A robot mower's charging dock needs a roof, with its own legs, that shelters the parked machine from x 300 on; x runs forward from the mower's rear axle, y from the centre line, z up from the ground. The base's 4.4 mm top skin lies at z 34, with slots of 22 x 5.2 mm at x 552, y ±177.6, and two blocks facing +x at x 595, y ±100, z 39.5, cored for 3.9 mm screws; the mower ends at x 468 and fills the room up to z 220, or z 305 within y ±140. An inner skin hangs at z 355 from x 380 and 490, y ±140, a housing sits at z 371 on 3.9 mm screws at x 385 (y ±60, ±118) and x 570 (y ±118), and the four screws of its lid, at x 402 and 555, y ±95, are driven from below through the roof. An M12 power socket sits in the back wall at y 0, z 110; its leads rise through the roof at x 550, y 0, and two leads come down again at x 331, y ±109.3. A hand may press 100 N on the front edge; it stands in sun and rain, and 50,000 are needed a year.

Sun, rain and 50,000 a year point to injection-moulded ASA. The hood is one open box with 4 mm walls and 0.55° of draft, so it leaves the mould toward its foot.

The mower's body needs the sides open up to z 220, so the legs stand only behind x 505. A hand on the front edge bends them at the foot: 100 N × 257 mm over two walls 4 mm thick and 91 mm deep, less the latches' slits, gives about 2.4 MPa. Three ribs, 10 mm deep, stiffen the roof.

Slits free a 21 mm wide tongue in each side as a latch for the base's slot. It bends 0.7 mm over 32 mm, a strain of 1.5 × 4 × 0.7 / 32² = 0.4%, which ASA stands. Two screws through the back wall take the lift when someone leans on the front. Side pins in the mould form their holes and the power socket's, and bosses under the roof come down to z 355 for the inner skin.

The model, in CadQuery:

```python
"""Hood."""

import math
import cadquery as cq

HULL = 4  # the hood's wall
PILOT, CLEAR, BOSS = 3.15, 4.4, 8.6  # for thread-forming screws 3.9
SIDES = (-1, 1)  # right, left
RAIL_Y = 135.5
RAIL_D = 4
BASE_T = 4.4
BANK_Z = 34
HOOD = [(290, 0, 900), (305, 180, 45), (599, 180, 8)]
HOOD_Z, HOOD_DRAFT = 371, 0.55
LEG = [(250, 10), (508, 10), (504.5, 163), (457, 222.5), (250, 229.5)]
PORTAL_W, PORTAL_Z = 146, 344
LATCH_X, LATCH_W, LATCH_Z = 552, 21, 62
HOOD_SCREW_Y, HOOD_SCREW_Z = 100, BANK_Z + 5.5  # in the hood's back
LINER_Z = 355
LINER_SCREWS = [(380, 140), (490, 140)]
COLLAR_SCREWS = [(385, 60), (385, 118), (570, 118)]
TOP_SCREWS = [(402, 95), (555, 95)]
CONTACT_X = 331
CONTACT_Y = RAIL_Y + RAIL_D / 2 - 0.2
CONTACT_LEAD = 28
SOCKET_Z = 110
RISER = (550, 0)


def both(places):
    """Each place, and its twin on the other side."""
    return [(x, side * y) for x, y in places for side in SIDES]


def whole(half):
    """The full outline from its left half."""
    return [*half, *((x, -y, r) for x, y, r in reversed(half) if y)]


def lean(height, draft):
    return abs(height) * math.tan(math.radians(draft))


def rounded(corners, z, inset):
    """A closed wire of lines and arcs through clockwise corners (x, y, radius), moved in by inset."""
    points = [cq.Vector(x, y, z) for x, y, _ in corners]
    ways = [(q - p).normalized() for p, q in zip(points, points[1:] + points[:1])]
    bends = []
    for k, (point, corner) in enumerate(zip(points, corners)):
        a, b = ways[k - 1], ways[k]
        turn = a.getAngle(b)
        at = point + cq.Vector(a.y + b.y, -a.x - b.x, 0) * (inset / (1 + a.dot(b)))
        r = corner[2] - inset
        reach = r * math.tan(turn / 2)
        middle = at + (b - a).normalized() * (r / math.cos(turn / 2) - r)
        bends.append((at - a * reach, middle, at + b * reach))
    edges = []
    for bend, onward in zip(bends, bends[1:] + bends[:1]):
        edges.append(cq.Edge.makeThreePointArc(*bend))
        edges.append(cq.Edge.makeLine(bend[2], onward[0]))
    return cq.Wire.assembleEdges(edges)


def block(x0, x1, y0, y1, z0, z1, draft=1.0):
    """A block drawn from z0 to z1, narrowing on the way by its draft."""
    length, width = x1 - x0, y1 - y0
    slim = 2 * lean(z1 - z0, draft)
    return (
        cq.Workplane("XY", origin=((x0 + x1) / 2, (y0 + y1) / 2, z0))
        .rect(length, width)
        .workplane(offset=z1 - z0)
        .rect(length - slim, width - slim)
        .loft(ruled=True)
    )


def pins(d, z0, z1, draft, places):
    """Bosses or holes of diameter d at z0, narrowing toward z1 by their draft."""
    cone = cq.Solid.makeCone(
        d / 2, d / 2 - lean(z1 - z0, draft), abs(z1 - z0), cq.Vector(0, 0, 0), cq.Vector(0, 0, z1 - z0)
    )
    return (
        cq.Workplane("XY", origin=(0, 0, z0))
        .pushPoints(places)
        .eachpoint(lambda at: cone.moved(at), True)
    )


def hood_body(depth=0.0):
    t = HULL * depth
    z0, z1 = BANK_Z - depth, HOOD_Z - t
    outline = whole(HOOD)
    foot = rounded(outline, z0, t)
    top = rounded(outline, z1, t + lean(z1 - z0, HOOD_DRAFT))
    return cq.Workplane(obj=cq.Solid.makeLoft([foot, top], True))


HOOD_INSIDE = HOOD[-1][0] - HULL  # the back wall's inner face, at its foot
HOOD_BACK = HOOD[-1][0] - lean(SOCKET_Z - BANK_Z, HOOD_DRAFT)  # outer face at the power socket
BARB_Z = BANK_Z - BASE_T - 0.1
LEAD_HOLES = both([(CONTACT_X, CONTACT_Y - CONTACT_LEAD)])

under, side_y = HOOD_Z - HULL, HOOD[-1][1]

# The room inside, with gaps for the ribs and the liner's bosses
room = hood_body(1)
for x in (355, 420, 470):
    room = room.cut(block(x - 1.2, x + 1.2, -185, 185, under + 1, under - 10, HOOD_DRAFT))
for y in (-70, 70):
    room = room.cut(block(570, 605, y - 1.95, y + 1.95, under + 1, 240, 0.5))
room = room.cut(pins(BOSS + 0.5, under + 1, LINER_Z, 1, both(LINER_SCREWS)))

hood = hood_body().cut(room)

# Under the hood in front of its legs
legs = (
    cq.Workplane("XZ")
    .polyline(LEG)
    .close()
    .extrude(200, both=True)
    .edges(cq.selectors.NearestToPointSelector((504.5, 0, 163)))
    .fillet(30)
    .edges(cq.selectors.NearestToPointSelector((457, 0, 222.5)))
    .fillet(25)
)
hood = hood.cut(legs)

# The portal for the mower's top
portal = (
    cq.Workplane("YZ", origin=(270, 0, 0))
    .polyline([(-PORTAL_W - 1.5, 200), (PORTAL_W + 1.5, 200), (PORTAL_W, PORTAL_Z), (-PORTAL_W, PORTAL_Z)])
    .close()
    .extrude(328 - 270)
    .edges("|X and >Z")
    .fillet(42)
)
hood = hood.cut(portal)

# The slits beside the latches
for x in (LATCH_X - LATCH_W / 2 - 1.3, LATCH_X + LATCH_W / 2 + 1.3):
    slit = block(x - 1.3, x + 1.3, 172, 184, BANK_Z - 1, LATCH_Z, 0.6)
    hood = hood.cut(slit).cut(slit.mirror("XZ"))

latch = [
    (side_y - 3.8, BANK_Z + 1),
    (side_y - 0.1, BANK_Z + 1),
    (side_y, BARB_Z),
    (side_y + 0.9, BARB_Z),
    (side_y - 1, BARB_Z - 5),
    (side_y - 3, BARB_Z - 5),
]
hook = (
    cq.Workplane("YZ", origin=(LATCH_X - 15, 0, 0))
    .polyline(latch)
    .close()
    .extrude(30)
    .intersect(
        block(LATCH_X - LATCH_W / 2 + 0.1, LATCH_X + LATCH_W / 2 - 0.1, -200, 200, BANK_Z + 1, BARB_Z - 6)
    )
)
hood = hood.union(hook).union(hook.mirror("XZ"))

for z in (40, 46, 52):  # grip on the latch
    face = side_y - lean(z - BANK_Z, HOOD_DRAFT)
    grip = (
        cq.Workplane("YZ", origin=(LATCH_X - 6, 0, 0))
        .polyline([(face - 1, z - 2), (face + 0.2, z - 0.6), (face + 0.2, z + 0.6), (face - 1, z + 2)])
        .close()
        .extrude(12)
    )
    hood = hood.union(grip).union(grip.mirror("XZ"))

roof = cq.Workplane("XY", origin=(0, 0, under - 1))
hood = hood.cut(roof.pushPoints(both(COLLAR_SCREWS)).circle(CLEAR / 2).extrude(HULL + 1))
hood = hood.cut(
    cq.Workplane("XY", origin=(0, 0, under - 1))
    .pushPoints([RISER, *LEAD_HOLES])
    .circle(12 / 2)
    .extrude(HULL + 1)
)  # for the leads
hood = hood.cut(pins(PILOT, LINER_Z, under, 0.5, both(LINER_SCREWS)))

# For the power socket and the two screws into the base
hood = hood.cut(
    cq.Workplane("YZ", origin=(HOOD_BACK - 5, 0, SOCKET_Z)).circle(12.2 / 2).extrude(45)
)
screw_x = HOOD_INSIDE - lean(HOOD_SCREW_Z - BANK_Z, HOOD_DRAFT)
hood = hood.cut(
    cq.Workplane("YZ", origin=(screw_x - 1, 0, HOOD_SCREW_Z))
    .pushPoints([(side * HOOD_SCREW_Y, 0) for side in SIDES])
    .circle(CLEAR / 2)
    .extrude(41)
)

hood = hood.cut(
    cq.Workplane("XY", origin=(0, 0, under - 1))
    .pushPoints(both(TOP_SCREWS))
    .circle(10 / 2)
    .extrude(HULL + 1)
)  # the driver's way to the cap's screws

result = hood
```
